In a toy forklift's mast, the lifting carriage hangs from the thumb disc of a small upright syringe plunger, and this piece passes the disc's upward pull, 5.3 N at most, to two upright 3 mm slider plates. From the plunger's axis, the front slider's inner face is 10 mm ahead and the rear one's 4 mm behind, and that 14 mm gap must be kept, as the sliders run astride a 13.7 mm guide; both have level slots of 4.25 × 3.25 mm centred 11.5 mm either side of the axis and 1.75 mm above the disc's top. The disc is 12.5 mm across, its cross-shaped rod is 5.8 mm wide and enters from the rear after the sliders are joined, the mast walls are 31 mm apart, no glue is allowed, and 2,000 are made a year.

The rod arrives last and from behind, so the piece is a fork: a flat plate with a slot open to the rear. It is cut by laser from 3 mm MDF, which puts its underside 0.25 mm above the disc.

The slot is 6.4 mm wide, 0.3 mm clear of the rod on each side, and ends in a half circle round the plunger's axis. The disc overlaps its edges by about 3 mm on three sides, and 6.8 mm of board closes the fork in front.

The plate is 14 mm long between its shoulders. These shoulders set the sliders' spacing, and so the 0.3 mm of guide play, however loosely the slots are cut. It is 30 mm wide, 0.5 mm short of each mast wall.

Four 4 mm tabs enter the sliders. Crush nibs make them 0.24 mm tight, enough to keep the frame together, while the lifting force bears on the closed slots. Bending is slight: 5.3 × 14/4 over two 11.8 mm arms is 0.5 MPa.

The model, in CadQuery:

```python
"""Plunger yoke. Over the thumb disc, forked round the rod: the carriage hangs by it.

The plunger's axis stands at x = -13.5, y = 0; the rear is towards +x, and the underside is at z = 0.
"""

import cadquery as cq

SIDES = (-1, 1)
T = 3
PLAY = 0.25  # of a tab in its slot
TAB_LEAD = 0.5  # chamfer at a tab's tip
NIB_L, NIB_FOOT, NIB_CRUSH = 0.6, 2, 0.12
NIB_H = PLAY / 2 + NIB_CRUSH
RUN = 0.5  # between panels that slide
INNER_Y = 17  # from the plunger's axis to the middle of a mast wall's thickness
LIFT_X = -13.5
MAST_Y = INNER_Y
MAST_DEPTH = 33
MAST_X, MAST_IN = -MAST_DEPTH / 2, MAST_Y - T / 2
GUIDE_PITCH = 17.2
GUIDE_W = T + RUN
SLIDER_HALF = MAST_IN - RUN
GUIDE_PLAY = 0.3  # of the two sliders together, astride the land between the mast's slots
SLIDER_X = [MAST_X + side * (GUIDE_PITCH - GUIDE_W + GUIDE_PLAY + T) / 2 for side in SIDES]
YOKE_TAB_Y = 11.5
YOKE_TAB = 4
YOKE_GAP = 6.4


def add_tabs(plate, roots, angle, length):
    """Pressed tabs one sheet deep; angle 0 points to +y. The nibs of a tab slope up from its tip."""
    half = length / 2
    nib = [(half, (T - NIB_FOOT) / 2), (half + NIB_H, (T - NIB_L) / 2), (half + NIB_H, (T + NIB_L) / 2)]
    edge = [(half, 0), *nib, (half, T - TAB_LEAD), (half - TAB_LEAD, T)]
    tab = (
        cq.Workplane("XY")
        .polyline(edge + [(-u, v) for u, v in reversed(edge)])
        .close()
        .extrude(T)
        .rotate((0, 0, 0), (0, 0, 1), angle)
    )
    for x, y in roots:
        plate = plate.union(tab.translate((x, y, 0)))
    return plate


def catch_plate(tab_y, tab):
    """Pressed into both sliders; its shoulders set the guide's play, whatever the kerf and the sheet's thickness."""
    front, rear = SLIDER_X[0] + T / 2, SLIDER_X[1] - T / 2
    plate = (
        cq.Workplane("XY")
        .box(rear - front, 2 * SLIDER_HALF, T, centered=(False, True, False))
        .translate((front, 0, 0))
    )
    plate = add_tabs(plate, [(front, side * tab_y) for side in SIDES], 90, tab)
    return add_tabs(plate, [(rear, side * tab_y) for side in SIDES], -90, tab)


gap = (
    cq.Workplane("XY")
    .center(SLIDER_X[1], 0)
    .slot2D(2 * (SLIDER_X[1] - LIFT_X) + YOKE_GAP, YOKE_GAP)
    .extrude(T)
)

result = catch_plate(YOKE_TAB_Y, YOKE_TAB).cut(gap)
```
